- Moves the air in a 92 mm server fan: 20 l/s against the server's resistance, at 4,000 rpm. That carries off 350 W with the air warming by 15 K.
- Datum: motor axis; z = 0 at the fan's outlet face. Air flows toward z = 0. Rotation is counter-clockwise seen from the inlet.
- Throat: radius 44.2 mm. Struts end at z = 3.8; a wire guard starts at z = 32.
- Steel rotor cup inside: 36 mm across, rim at z = 7.5, flat top at z = 27, with a 4.7 mm shoulder at 45°. It drives the impeller.
- Brass bushing on the axis: 9 mm across from z = 27 to 29, then a 12 mm flange to z = 29.8.
- The finished rotor must allow balancing in two planes.
- Flame class V-0, warm air, five years of running.
- 100,000 a year.

Spin alone loads a blade root with well under 1 MPa, so air and moulding set the shape. The material is PBT-GF30 V0, moulded round the bushing, whose flange then holds the hub.

- **Blades:** seven, 20 mm high, to 42.8 mm radius. That leaves 1.4 mm to the throat and 3.7 mm to the struts. At mid-radius they sweep 39.5°, an advance of 182 mm a turn.
- **Parting:** each blade takes about 43° of its 51° share at the tip. No blade covers the next along the axis, so the mould needs no slides.
- **Section:** 1.2 to 2.9 mm at the tip, measured along the rim, thickest ahead of the middle.
- **Hub:** 39.4 mm across with a 1.2 mm wall. Fourteen ribs centre the cup and leave room for glue.
- **Balancing:** putty goes into 14 pockets, 2 mm deep, in the hub's top and between the ribs near its rim.

CAD program (FreeCAD, mm):

```python
"""Impeller."""

import math

import FreeCAD as App
import Part
from FreeCAD import Vector

DRAFT = 1
DEPTH = 32
BLADES = 7
BLADE_R = 42.8
HUB_R, HUB_WALL, HUB_Z, HUB_TOP, LEADING_Z = 19.7, 1.2, 7.5, 29, 27.5
BLADE_EDGES = [(17, -1, 35.5), (31, -2, 37.5), (44, 0.5, 41.5)]  # radius, angles of trailing and leading edge
AEROFOIL = [(0, 0, 1.2), (0.25, 0.19, 2), (0.5, 0.42, 2.6), (0.75, 0.69, 2.9), (1, 1, 1.4)]  # share of height and of sweep, width
PARTING_ANGLE, PARTING_LEAN = 47, 3  # the mould parts here, between two blades
HUB_RIBS, HUB_RIB_D = 14, 1.8  # the cup is glued on these ribs and under the hub's top; balancing putty goes between them
PUTTY_R, PUTTY_POCKET = 16.5, (2.4, 6, 2)  # a ring of pockets for the second balancing plane
CUP_D = 36
CUP_T = 0.8
CUP_TOP = 27
CUP_SHOULDER = 4.7
BUSH_D, BUSH_FLANGE_D, BUSH_Z, BUSH_TOP = 9, 12, 24.5, 29.8  # the hub is caught between the flange and the cup
COLLAR_D = 6
SPIGOT_D = 4.8
STAKE_H = 0.5


def polar(r, angle, z=0):
    return Vector(r * math.cos(math.radians(angle)), r * math.sin(math.radians(angle)), z)


def turned(*profile):
    """A solid of revolution about z through (radius, z) corners."""
    corners = [Vector(r, 0, z) for r, z in profile]
    return Part.Face(Part.makePolygon(corners + corners[:1])).revolve(Vector(0, 0, 0), Vector(0, 0, 1), 360)


def around(feature, r, count):
    """Copies of a feature, evenly spaced about z."""
    first = feature.translated(Vector(r, 0, 0))
    return [first.rotated(Vector(0, 0, 0), Vector(0, 0, 1), i * 360 / count) for i in range(count)]


def blade_z(height):
    """The z at a share of the blade's height."""
    return HUB_Z + height * (LEADING_Z - HUB_Z)


def blade_arc(height, share, shift=0):
    """Three points from root to tip, at a share of the blade's height and of its sweep and shifted along the rim."""
    return [
        polar(r, start + share * (end - start) + math.degrees(shift / math.sqrt(r * BLADE_R)), blade_z(height))
        for r, start, end in BLADE_EDGES
    ]


def loft(sections):
    """A smooth solid through closed wires."""
    return Part.makeLoft(sections, True, False, False, 8)


def under_blade():
    """The room between a blade's mid-face and the parting, which opens toward the outlet."""
    sections = []
    for height, share, _ in AEROFOIL:
        (root, middle, tip), parting = blade_arc(height, share), PARTING_ANGLE - height * PARTING_LEAN
        outer = polar(1.2 * BLADE_R, parting, blade_z(height))
        inner = polar(BLADE_EDGES[0][0], parting, blade_z(height))
        sections.append(Part.Wire([
            Part.Arc(root, middle, tip).toShape(),
            Part.LineSegment(tip, outer).toShape(),
            Part.LineSegment(outer, inner).toShape(),
            Part.LineSegment(inner, root).toShape(),
        ]))
    return loft(sections)


def hub_room():
    """Room for the cup, with a step under the balancing pockets and the ribs on its wall."""
    step, flat = HUB_TOP - PUTTY_POCKET[2] - HUB_WALL, CUP_D / 2 - CUP_SHOULDER + 0.4
    room = turned((0, HUB_Z), (HUB_R - HUB_WALL, HUB_Z), (CUP_D / 2 + 0.3, step), (flat + CUP_TOP - step, step), (flat, CUP_TOP), (0, CUP_TOP))
    root, lean = HUB_RIB_D / 2, math.tan(math.radians(DRAFT / 2)) * (step - HUB_Z)
    rib = turned((0, HUB_Z), (root - lean, HUB_Z), (root, step), (0, step))
    return room.cut(around(rib, CUP_D / 2 + root, HUB_RIBS))


def bushing(bore, *collar):
    return turned((bore / 2, BUSH_Z), (SPIGOT_D / 2, BUSH_Z), *collar, (COLLAR_D / 2, CUP_TOP), (BUSH_D / 2, CUP_TOP), (BUSH_D / 2, HUB_TOP),
                  (BUSH_FLANGE_D / 2, HUB_TOP), (BUSH_FLANGE_D / 2, BUSH_TOP), (bore / 2, BUSH_TOP))


def bushing_blank(bore):
    """The bushing before its collar is staked over the cup."""
    z = CUP_TOP - CUP_T - 2 * STAKE_H
    return bushing(bore, (SPIGOT_D / 2, z), (COLLAR_D / 2, z))


lean = math.tan(math.radians(DRAFT)) * (HUB_TOP - HUB_Z)

sections = []
for height, share, width in AEROFOIL:
    back, face = blade_arc(height, share, -width / 2), blade_arc(height, share, width / 2)
    sections.append(Part.Wire([
        Part.Arc(*back).toShape(),
        Part.LineSegment(back[2], face[2]).toShape(),
        Part.Arc(face[2], face[1], face[0]).toShape(),
        Part.LineSegment(face[0], back[0]).toShape(),
    ]))
# the rim and the pad's cone are turned half round, to keep their seams away from the blade
rim = Part.makeCylinder(BLADE_R, DEPTH).rotated(Vector(0, 0, 0), Vector(0, 0, 1), 180)
blade = loft(sections).common(rim)

# under each blade the hub is drafted toward the outlet
pad = turned((0, HUB_Z), (HUB_R + 0.1, HUB_Z), (HUB_R + 0.1 + lean, HUB_TOP), (0, HUB_TOP))
pad = pad.rotated(Vector(0, 0, 0), Vector(0, 0, 1), 180).common(under_blade())

# the pocket's corners are rounded by 1 at the top
pocket_x, pocket_y, pocket_depth = PUTTY_POCKET
core = Part.makePlane(pocket_x - 2, pocket_y - 2, Vector(1 - pocket_x / 2, 1 - pocket_y / 2, HUB_TOP))
pocket_top = core.makeOffset2D(1).Wires[0]
pocket_floor = core.makeOffset2D(1 - math.tan(math.radians(DRAFT)) * pocket_depth).Wires[0]
pocket = Part.makeLoft([pocket_top, pocket_floor.translated(Vector(0, 0, -pocket_depth))], True, True)

impeller = turned((0, HUB_Z), (HUB_R, HUB_Z), (HUB_R - lean, HUB_TOP), (0, HUB_TOP))
top = max(impeller.Faces, key=lambda f: f.CenterOfMass.z)
impeller = impeller.makeFillet(1.2, top.Edges)
for feature in (pad, blade):
    impeller = impeller.fuse(around(feature, 0, BLADES)).removeSplitter()
impeller = (
    impeller
    .fuse(turned((0, HUB_TOP), (BUSH_FLANGE_D / 2 + 2, HUB_TOP), (BUSH_FLANGE_D / 2 + 1.2, BUSH_TOP), (0, BUSH_TOP)))
    .cut(around(pocket, PUTTY_R, HUB_RIBS))
    .cut(hub_room())
    .cut(bushing_blank(0))
    .removeSplitter()
)

result = impeller
Part.show(result)
```
